Twelve flat motor coils under an aluminium carrier give off 0.8 kW when it hovers and 3.3 kW at full rated drive. Design the water pipe that cools them from above.

Origin: the carrier's centre, x toward the connections.

- The coils fill a square of ±187 mm.
- The pipe lies in a hollow 8.5 mm deep, from x = −245 to 276 mm and y = ±212 mm. It will be potted there in thermally conductive resin.
- A solid spine, 26 mm wide, runs along y = 0 from x = −160 to 258 mm.
- Both ends leave toward +x, at y = ±166.5 mm, and finish at x = 302 mm. Push-in unions for 8 mm tube grip the last 9 mm.
- The carrier moves at 1.1 m/s over strong magnets, so induced drag matters.
- Water: 3 bar, about 2 l/min. No joints inside the resin.
- Ten a year.

No joint may lie in the resin, so this is one length of tube, about 3.8 m, bent into a serpentine. Stainless 316 resists the water and isn't attracted by the magnets. It also conducts some forty times worse than copper, which keeps the induced drag low.

The unions set the outside at 8 mm, which just fits the 8.5 mm hollow. A 1 mm wall leaves a 6 mm bore. At 2 l/min the water runs at 1.2 m/s and loses roughly 0.2 bar. It warms by 6 K at 0.8 kW and 24 K at 3.3 kW.

Ten runs at a 37 mm pitch span ±166.5 mm, so the first and last run straight out to the unions. An even number brings both ends to the same side. The bends have an 18.5 mm radius, 2.3 times the tube's diameter, and all nine are alike, so one bending die does. The two middle runs pass the spine with 1.5 mm to spare.

Stainless is too hard for a push-in union's teeth to bite, so on a plain end the union can slip off and spray water. Each end therefore has a groove for those teeth, 0.3 mm deep and 1.5 mm wide, with its middle 6.5 mm from the tip, and a 0.5 mm chamfer to spare the O-ring. Under the groove 0.7 mm of wall remains, and between groove and chamfer 5.25 mm of smooth pipe for the O-ring to seal on. Unions differ in where their teeth sit, so the groove's place must be checked against the maker's drawing before the ends are cut.

The part in CadQuery (millimetres):

```python
"""Cooling pipe. z = 0 is the plane of its axis, halfway up the hollow."""

import cadquery as cq

BOTH = (-1, 1)


class PIPE:
    d = 8
    wall = 1
    r = 18.5
    runs = 10
    turn = 150
    end = 302


class TIP:
    groove = 6.5  # from the pipe's end to its middle; check with the union's maker
    w = 1.5
    deep = 0.3
    chamfer = 0.5


PIPE_Y = (PIPE.runs - 1) * PIPE.r


def row(count, pitch):
    return [(k - (count - 1) / 2) * pitch for k in range(count)]


def pipe_path():
    runs = row(PIPE.runs, -2 * PIPE.r)
    path = cq.Workplane("XY").moveTo(PIPE.end, runs[0]).lineTo(-PIPE.turn, runs[0])
    for s, y0, y1 in zip(BOTH * PIPE.runs, runs, runs[1:]):
        path = path.threePointArc((s * (PIPE.turn + PIPE.r), y0 - PIPE.r), (s * PIPE.turn, y1))
        path = path.lineTo(PIPE.end if y1 == runs[-1] else -s * PIPE.turn, y1)
    return path


pipe = (
    cq.Workplane("YZ", origin=(PIPE.end, PIPE_Y, 0))
    .circle(PIPE.d / 2)
    .circle(PIPE.d / 2 - PIPE.wall)
    .sweep(pipe_path())
)

# Each end has a groove for the union's teeth, and a chamfer that spares its O-ring
grooves = (
    cq.Workplane("YZ", origin=(PIPE.end - TIP.groove - TIP.w / 2, 0, 0))
    .pushPoints([(y, 0) for y in row(2, 2 * PIPE_Y)])
    .circle(PIPE.d / 2 + TIP.deep)
    .circle(PIPE.d / 2 - TIP.deep)
    .extrude(TIP.w)
)
pipe = (
    pipe.cut(grooves)
    .faces(">X")
    .edges(cq.selectors.RadiusNthSelector(-1))
    .chamfer(TIP.chamfer)
)

result = pipe
```
